This piece plugs a cable arm into a receiver on a server's fixed rail and carries the arm's end hinge. Lengths run from the hinge pin toward the rail; heights run from the middle.

- Receiver: takes a blade 37 mm high and 1.9 mm thick, 12 mm deep, its tip at 42 mm. Its lips are flared to lead the blade in across the thickness. The blade lies 5.5 to 7.4 mm to one side of the pin's axis. The tab must stop against the receiver's mouth.
- Hinge: a 3.65 mm pin that must sit fast; a knurl below its head and its spread tail fill holes of 3.75 mm. The leaf's knuckles reach ±19.9 mm, with a spring within ±8 mm between them. The leaf's sheet lies 1.9 to 3.8 mm from the axis, on the blade's side. From 5.5 mm beyond the pin, away from the rail, it widens to ±21.5 mm.
- Swing: stopped 16 degrees to either side of the leaf.
- A latch spring lies on the blade's far face, with rivets at (7, ±10). Its teeth pass through at 33 to 39 mm, 11.4 to 11.9 mm from the middle. Its 10 mm button, at 21 mm, stands 4.1 mm from that face and may be pressed only 1.2 mm.
- Loads: 100 N pull, 2.2 N m twist.
- 100,000 a year.

A single channel of 1.9 mm S355 does all of this. Its 37 mm flat runs on as the blade. The flanges, 44 mm over all, end at 30 mm, so they meet the receiver's mouth with 12 mm of blade inside. Twist gives about 2,200 × 3 / (37 × 1.9²) = 49 MPa in the plain blade; at the worst place I estimate 170 MPa, half of yield.

The flanges end in lugs of 4.3 mm radius with 3.75 mm holes. Inside they are 40.2 mm apart, 0.2 mm clear of the knuckles on each side. The blade's tail stops the leaf one way and noses on the lugs stop it the other, both at 16 degrees, so no extra stop is needed.

Round the button's 11 mm hole, a guard is embossed 1 mm high. Its top lies 2.9 mm from the far face, which leaves the button its 1.2 mm. Two slots pass the teeth, and the tip's corners taper to find the receiver.

It comes from a progressive die and is zinc plated.

The model, in CadQuery:

```python
"""Rack tab. The hinge pin's axis is z; the rail lies toward -x, and the blade on the +y side."""

from math import cos, radians, sin
import cadquery as cq

END_T, END_BEND = 1.9, 1.6  # 14 gauge for the tab and its leaf, which the cables' weight twists
PLAY = 0.2
END_HOLE = 3.75
END_BORE = 3.8
LEAF_KNUCKLE = END_BORE / 2 + END_T
RIVET_HOLE = 2.6
TONGUE = 16
TAB, BLADE_H, BLADE_Y, TAB_FLANGE, TAB_FLANGE_X, TAB_LUG_R = 42, 37, 5.5, 5.5, (-30, 3), 4.3
TAB_H, BLADE_LEAD = BLADE_H + 2 * (END_BEND + END_T), (3, 1.2)
TAB_SWING = 16  # to either side of its leaf
BUTTON_X = -21
BUTTON_D = 10
GUARD = (15, 17, 3, 1)  # top length, width, corner, height
LATCH_RIVETS = [(-7, -10), (-7, 10)]
LATCH_T = 0.46
LATCH_BEND = 1.9
TOOTH_X, TOOTH_SPAN = (-39, -33), 19  # toe and hook; between the bends


def channel(y, height, depth, t, bend):
    """Channel along x with its back at y and its flanges turned toward -y."""
    outside = (
        cq.Workplane("XY")
        .box(2 * TAB, depth, height)
        .edges("|X and >Y")
        .fillet(bend + t)
        .translate((0, y - depth / 2, 0))
    )
    inside = (
        cq.Workplane("XY")
        .box(2 * TAB + 2, depth, height - 2 * t)
        .edges("|X and >Y")
        .fillet(bend)
        .translate((0, y - t - depth / 2, 0))
    )
    return outside.cut(inside)


def upright(points):
    """A tall prism on (x, y) points, centred on z = 0."""
    return cq.Workplane("XY", origin=(0, 0, -TAB_H)).polyline(points).close().extrude(2 * TAB_H)


def corner(x, y):
    """Selects the upright edge at (x, y)."""
    return cq.selectors.NearestToPointSelector((x, y, 0))


def emboss(y):
    """The guard's raised form, with walls at 45 degrees, rising toward -y."""
    length, width, radius, height = GUARD
    foot = cq.Sketch().rect(length + 2 * height, width + 2 * height).vertices().fillet(radius + height)
    return cq.Workplane("XZ", origin=(BUTTON_X, y, 0)).placeSketch(foot).extrude(height, taper=45)


inner, outer = END_BORE / 2, LEAF_KNUCKLE  # the leaf's faces, outward of the tab pin
out, back, (front, rear) = radians(TAB_SWING), BLADE_Y + END_T, TAB_FLANGE_X
tail = (BLADE_Y * cos(out) - outer) / sin(out)

# Flanges, with the lugs round the pin and the stops against the leaf
flange = (
    upright([
        (front, back),
        (front, back - TAB_FLANGE),
        (front / 2, back - TAB_FLANGE),
        (-1.5, 0.3 - TAB_LUG_R),
        (rear, 0),
        (rear, back),
    ])
    .edges(corner(front, back - TAB_FLANGE))
    .fillet(1)
    .edges(corner(front / 2, back - TAB_FLANGE))
    .fillet(5)
)
lug = cq.Workplane("XY", origin=(0, 0, -TAB_H)).circle(TAB_LUG_R).extrude(2 * TAB_H)
stop = (
    upright([(0, 0), (-1, inner - 2), (7.5, inner - 3), (7.5, inner), (0, inner)])
    .edges(corner(7.5, inner - 3))
    .fillet(1)
    .edges(corner(7.5, inner))
    .fillet(0.6)
    .rotate((0, 0, 0), (0, 0, 1), -TAB_SWING)
)
tab = channel(back, TAB_H, 16, END_T, END_BEND).intersect(flange.union(lug).union(stop))

# Its corners taper; across the thickness, the receiver's flared lips lead it in.
blade = (
    cq.Workplane("XZ", origin=(0, back, 0))
    .polyline([
        (-TAB, BLADE_H / 2 - BLADE_LEAD[1]),
        (BLADE_LEAD[0] - TAB, BLADE_H / 2),
        (tail, BLADE_H / 2),
        (tail, -BLADE_H / 2),
        (BLADE_LEAD[0] - TAB, -BLADE_H / 2),
        (-TAB, BLADE_LEAD[1] - BLADE_H / 2),
    ])
    .close()
    .extrude(END_T)
    .edges("|Y").edges(">>X[1]").fillet(2)
    .edges("|Y").edges("<X").fillet(1)
    .edges("|Y").edges(">X").fillet(0.6)
)
tongue = (
    cq.Workplane("XY")
    .box(TAB, back, TONGUE)
    .edges("|Y")
    .fillet(2)
    .translate((TAB / 2 - rear, back / 2, 0))
)
pin = cq.Workplane("XY", origin=(0, 0, -TAB_H)).circle(END_HOLE / 2).extrude(2 * TAB_H)
tab = tab.union(blade).cut(tongue).cut(pin)

# The button's guard, the teeth's slots and the rivet holes
toe, heel, bend = TOOTH_X[0] - PLAY, TOOTH_X[1] + 3 * PLAY, LATCH_BEND + LATCH_T
depth = END_T + GUARD[3]
tab = tab.union(emboss(back - END_T)).cut(emboss(back))

slot = cq.Workplane("XY").box(heel - toe, depth, bend + 2).edges("|Y").fillet(1)
for z in (-1, 1):
    tab = tab.cut(slot.translate(((toe + heel) / 2, back - depth / 2, z * (TOOTH_SPAN + bend) / 2)))

seat = cq.Workplane("XZ", origin=(0, back, 0))
button = seat.center(BUTTON_X, 0).circle(BUTTON_D / 2 + 0.5).extrude(depth)
rivets = cq.Workplane("XZ", origin=(0, back, 0)).pushPoints(LATCH_RIVETS).circle(RIVET_HOLE / 2).extrude(depth)

result = tab.cut(button).cut(rivets)
```
